- Guides a push button under the soft forehead of a toy and carries its small circuit board.
- Datum: centre of the face on which the board lies; heights are above it.
- Board: 29.4 × 13 mm with cut corners, 1 mm thick, with two 4.9 mm holes at ±11.2 mm.
- Button: slides on two guides in 5.05 mm bores at ±11.2 mm and travels 1.3 mm. Its upper face round the bores stands at 5.4 mm when released and must be stopped there. Between the bores a round dome, 15.2 mm wide at that height, rises to 10.7 mm.
- A spring pushes it up with 1.3 N, and with 1.7 N when pressed.
- Seat: a flat platform on the head, 1.2 mm below the datum, with a small stop at each end, 15.1 mm from the centre.
- The eyes' rims pass close to the four corners.
- 100,000 a year.

Board, spring and button all have to line up over one small switch, so a single piece places them. It is a plate with two posts, moulded in ABS and bonded to the platform.

The plate is 1.2 mm thick and follows the board's outline 0.3 mm outside it. It keeps the cut corners, because a plain rectangle would run into the eyes' rims.

The posts are 4.7 mm wide at the top and pass through the board's holes, so they locate the board as well. In the button's 5.05 mm bores they leave room to slide without much tilt. They stand 5.4 mm high, level with the released button. Each takes a 2.3 mm screw with a 7 mm washer head, and the two heads stop the button against its spring. With the button centred they pass its dome by only 0.1 mm, and its play on the posts is about 0.15 mm each way, so the dome can rub on a head. The washer heads must therefore be 6 mm wide: they pass the dome by 0.6 mm and still cover the rims of the bores by 0.5 mm, or 0.3 mm with the button pushed aside. The screw holes end 0.3 mm into the plate, which leaves 0.9 mm closed below.

The part in build123d (millimetres):

```python
"""Button base."""

import math
from build123d import *

DRAFT = 1
PLAY = 0.1
GAP = 0.3
PILOT_D = 1.8
BASE_T = 1.2
BUTTON_POSTS = 11.2
BUTTON_POST_D = 4.8
BUTTON_POST_H = 5.4
BUTTON_BOARD = [(-14.7, -1.5), (-10, -6.5), (10, -6.5), (14.7, -1.5), (14.7, 1.5), (10, 6.5), (-10, 6.5), (-14.7, 1.5)]  # its cut corners clear the eyes' rims


def widened(outline, by, mitred=False):
    """A closed outline moved outward all round."""
    points, moved = [Vector(p) for p in outline], []
    sense = math.copysign(90, sum(a.cross(b).Z for a, b in zip(points[1:] + points[:1], points)))
    for a, p, b in zip(points[-1:] + points, points, points[1:] + points[:1]):
        way = ((b - p).normalized() + (p - a).normalized()) / 2
        moved.append(p + way.rotate(Axis.Z, sense) * by / way.length ** (2 if mitred else 1))
    return moved


def loss(height, draft=DRAFT):
    return abs(height) * math.tan(math.radians(draft))


def slab(corners, z0, z1, grow=0, radius=0, draft=DRAFT / 2):
    """A polygon with round corners from z0, where it is larger by grow, narrowing by its draft to z1."""
    face = Face(Wire.make_polygon([p + Vector(0, 0, z0) for p in widened(corners, grow, True)]))
    face = face.fillet_2d(radius, face.vertices()) if radius else face
    way = Vector(0, 0, z1 - z0)
    return Solid.extrude_taper(face if face.normal_at().dot(way) > 0 else -face, way, draft) if draft else Solid.extrude(face, way)


def post(at, root, tip, d, draft=DRAFT / 2):
    """A boss or a cored hole along Z that has the diameter d at its tip."""
    plane = Plane((*tuple(at)[:2], root), (1, 0, 0), (0, 0, tip - root))
    return Solid.make_cone(d / 2 + loss(tip - root, draft), d / 2, abs(tip - root), plane) if draft else Solid.make_cylinder(d / 2, abs(tip - root), plane)


posts = [(x, 0) for x in (BUTTON_POSTS, -BUTTON_POSTS)]
with BuildPart() as base:
    add(slab(BUTTON_BOARD, 0, -BASE_T, GAP, 1.5, 0))
    add([post(at, 0, BUTTON_POST_H, BUTTON_POST_D - PLAY) for at in posts])
    add([post(at, BUTTON_POST_H, -GAP, PILOT_D - PLAY / 2) for at in posts], mode=Mode.SUBTRACT)

result = base.part
```
